A toy robot carries a lit badge on its front, and this is the window that its red and blue lamps shine through. Take the front of the badge's frame at its outer rim as datum. The frame's back lies 1.8 mm behind it, and its opening, with a lip 0.5 mm proud, is an octagon 24.2 by 18.6 mm with 5 mm corners, centred 0.5 mm above the badge's middle. Behind it a lamp board, 26 mm wide, has its front face 4.7 mm back and rests on two seats 11.4 mm to each side of the middle; nothing else holds it down. Two posts of 4.5 mm diameter stand behind the frame, 6 mm to each side and 11.6 mm below the middle. The window must not push out through the frame, and it sees knocks from other robots. We need 200,000 a year.

The light has to pass and the piece gets hit, so I mould it in tinted polycarbonate. The visible part is an octagon 24 by 18.4 mm, 0.1 mm smaller than the opening all round, with a bevelled front edge that ends 0.1 mm behind the datum.

A flange 1.2 mm thick and 1 mm wide lies behind the frame, so the window can't come out forwards. It is left off along the bottom: there it would reach 9.7 mm below the middle, and the posts begin at 9.35. The back is hollowed, which leaves a 1.6 mm front and gives the lamps room.

Two feet of 2 mm diameter stand on the rim round the hollow, 11.4 mm to each side, straight over the board's seats. They end 0.05 mm short of the board, so they keep it down without bending it, and the board needs no screws.

The model, in CadQuery:

```python
"""Badge lens."""

import math
import cadquery as cq

BEZEL = 1.8
LENS_SIZE = (12, 9.2, 5)
LENS_RISE = 0.5
LAMP_BOARD = (26, 12, 0.8)
LAMP_BOARD_AT = (0, -3, -5.5)
LENS_FOOT_X = 11.4


def top(z):
    return cq.Workplane("XY", origin=(0, 0, z))


def octagon(half_w, half_h, corner, rise=0, inset=0, radius=1):
    """A rounded octagon, drawn inset inside its lines."""
    w, h = half_w - inset, half_h - inset
    c = corner - inset * (2 - math.sqrt(2))
    points = [
        (w - c, rise - h),
        (w, rise - h + c),
        (w, rise + h - c),
        (w - c, rise + h),
        (c - w, rise + h),
        (-w, rise + h - c),
        (-w, rise - h + c),
        (c - w, rise - h),
    ]
    return cq.Sketch().polygon(points + points[:1]).vertices().fillet(radius)


LENS_FEET = [(s * LENS_FOOT_X, 0) for s in (1, -1)]

window = octagon(*LENS_SIZE, LENS_RISE)

# flange, cut off level with the window's lower edge
flange = (
    top(-BEZEL - 1.2)
    .placeSketch(octagon(*LENS_SIZE, LENS_RISE, inset=-1, radius=2))
    .extrude(1.2)
    .intersect(
        cq.Workplane("XY", origin=(0, LENS_RISE - LENS_SIZE[1], -BEZEL - 1.2))
        .box(40, 20, 1.2, centered=(True, False, False))
    )
)

pane = top(-BEZEL).placeSketch(window).extrude(1.2)
bevel = top(-BEZEL + 1.2).placeSketch(window).extrude(0.5, taper=55)
hollow = (
    top(-BEZEL - 1.2)
    .placeSketch(octagon(*LENS_SIZE, LENS_RISE, inset=1.8, radius=0.25))
    .extrude(1.3)
)

# keep the lamp board down
feet = (
    top(-BEZEL - 1.2)
    .pushPoints(LENS_FEET)
    .circle(1)
    .extrude(LAMP_BOARD_AT[2] + LAMP_BOARD[2] + BEZEL + 1.25)
)

result = flange.union(pane).union(bevel).cut(hollow).union(feet)
```
